Four solder pins have to stand on the side of a 7 mm motor, and this block holds them. It sees the solder bath and then the soldering of the leads.

Distances run outward from the motor axis, and up and down from the seam between its two halves.

- Foot: two steel yokes, together 0.6 mm thick about the seam, end in a dovetail. It is 3.4 mm wide at 2.70 mm out and 3.0 mm at 2.35 mm. Plastic flanges are moulded directly above and below the steel once the block is on.
- Way out: a notch in the cans, 4.2 mm wide and 0.65 mm high to each side of the seam. Its middle 3.6 mm is 0.95 mm high to each side, because coil wires also pass over the block.
- Pins: 0.2 mm wire, 0.8 mm of it embedded, with a 0.28 mm head at the inner end.
- Leads: 1.1 mm over the insulation, straight out from the pins, not touching. Two belong to each half of the motor.

Stay within 4.6 mm of the axis. Quantity: 1,000,000 a year.

Solder heat decides the material. PPS with 40% glass melts at 280 °C and keeps hold of a pin while it is soldered. The block is injection moulded round the four pins, so nothing is pressed into thin walls.

The body is 4.1 mm wide and 1.05 mm thick. That leaves 0.05 mm at each end of the notch and 0.125 mm above and below, or 0.425 mm where the wires pass. It runs from 2.7 to 3.8 mm out, so 0.3 mm of resin remains behind the pins' heads.

Four 1.1 mm leads in one straight row of 1.1 mm pitch would touch. I put the pins alternately 0.2 mm above and below the seam. Neighbours are then √(1.1² + 0.4²) = 1.17 mm apart, and each half of the motor has its own two pins on its side.

Two horns, 0.6 mm thick, reach round the dovetail with 0.01 mm of play. The block slides on along the axis, and the flanges then keep it there.

CAD program (CadQuery, mm):

```python
"""Terminal block. Moulded round its four pins."""

import cadquery as cq

YOKE_T = 0.3
BLOCK_W, BLOCK_T = 4.1, 1.05
BLOCK_FOOT, BLOCK_TOP = 2.7, 3.8  # from the axis
DOVETAIL_W, DOVETAIL_NECK, DOVETAIL_L, DOVETAIL_PLAY = 3.4, 3.0, 0.35, 0.01  # of the yokes, on which the block sits
PIN_D, PIN_PITCH, PIN_STAGGER = 0.2, 1.1, 0.2
PIN_IN, PIN_HEAD_D, PIN_HEAD_H = 0.8, 0.28, 0.1  # a head anchors each pin in the block
PIN_YS = (-1.5 * PIN_PITCH, 0.5 * PIN_PITCH)
BLOCK_SEATS = [(side * y, side * PIN_STAGGER) for side in (1, -1) for y in PIN_YS]


def block_outside():
    """The terminal block, whose two horns go round the dovetail of the yokes; z = 0 is the seam."""
    end, neck = DOVETAIL_W / 2 + DOVETAIL_PLAY, DOVETAIL_NECK / 2 + DOVETAIL_PLAY
    horn = (
        cq.Workplane("XY", origin=(-BLOCK_FOOT, 0, 0))
        .polyline([(0, end), (DOVETAIL_L, neck), (DOVETAIL_L, BLOCK_W / 2), (0, BLOCK_W / 2)])
        .close()
        .extrude(YOKE_T, both=True)
    )
    return (
        cq.Workplane("XY", origin=(-BLOCK_TOP, 0, 0))
        .box(BLOCK_TOP - BLOCK_FOOT, BLOCK_W, BLOCK_T, centered=(False, True, True))
        .union(horn)
        .union(horn.mirror("XZ"))
    )


def pins_inside():
    """The four pins as far as they sit in the block, each with its head at the inner end."""
    inner_end = cq.Workplane("YZ", origin=(PIN_IN - BLOCK_TOP, 0, 0)).pushPoints(BLOCK_SEATS)
    shanks = inner_end.circle(PIN_D / 2).extrude(-PIN_IN, combine=False)
    heads = inner_end.circle(PIN_HEAD_D / 2).extrude(-PIN_HEAD_H, combine=False)
    return shanks.union(heads)


result = block_outside().cut(pins_inside())
```
